A resin-cast voltage transformer feeds a cabinet's meters with 100 V from two phases of a 10 kV, 50 Hz network. Its high-voltage winding is wanted.

- It is wound on an insulating barrier, 85 mm outside and 92 mm long. An earthed screen under the barrier, 5 mm deeper, ends flush with it.
- The secondary has 270 turns. The core's section is 32 x 45 mm, and its flux density should stay near 1.2 T.
- The core is earthed. Its window is 110 mm long, centred on the winding, and its far leg begins 78 mm from the winding's axis.
- Leave at least 10 mm of resin to that leg and 15 mm to the window's ends.
- A 2 mm wire is soldered on at each end face, 60 mm from the axis.
- The load is 30 VA.
- 400 a year.

The ratio fixes the turns: 270 x 10,000/100 = 27,000. With them the core runs at 10,000/(4.44 x 50 x 27,000 x 0.00144) = 1.16 T.

The winding is a copper cylinder between two insulating collars, wound in layers straight onto the barrier, so its bore is 85 mm. Its outside is 132 mm, which leaves 78 - 66 = 12 mm of resin to the core's far leg. Its length is 76 mm with the collars, which leaves 17 mm to each end of the window.

It is also 8 mm shorter than the barrier at each end. A discharge to the screen would have to run along those 8 mm and round the barrier's 5 mm edge.

The current is only 30/10,000 A = 3 mA, so the room decides the wire, not the heat: the copper is 66 mm long between the collars, and 23.5 x 66/27,000 = 0.057 mm² is left for each turn with its insulation. The end faces reach past 60 mm from the axis, so both connecting wires land on them.

They don't land on the winding's own ends, though: wound in layers, it starts at the bore and finishes at the outside. The start has to climb 60 - 42.5 = 17.5 mm up its end face, past layers that differ from it by up to 17.5/23.5 x 10 = 7.4 kV. If the copper ran right to the end faces, nothing would insulate it there. So the outer 5 mm at each end is a collar of glass-epoxy, as thick as the barrier, and glued onto it before winding. The start is led out under one collar and up its face. An odd number of layers brings the finish to the other end, where it is led down over the other collar.

The model, in CadQuery:

```python
"""VT primary."""

import cadquery as cq

VT_LAYERS = {"VT former": (60, 64, 92), "VT secondary": (64, 74, 92), "VT screen": (74, 75, 92), "VT barrier": (75, 85, 92), "VT primary": (85, 132, 76)}  # bore, outside, length

name = "VT primary"

bore, outside, length = VT_LAYERS[name]

# Drawn as one: 66 of copper between two insulating collars, each 5 thick

result = cq.Workplane("XY").circle(outside / 2).circle(bore / 2).extrude(length)
```
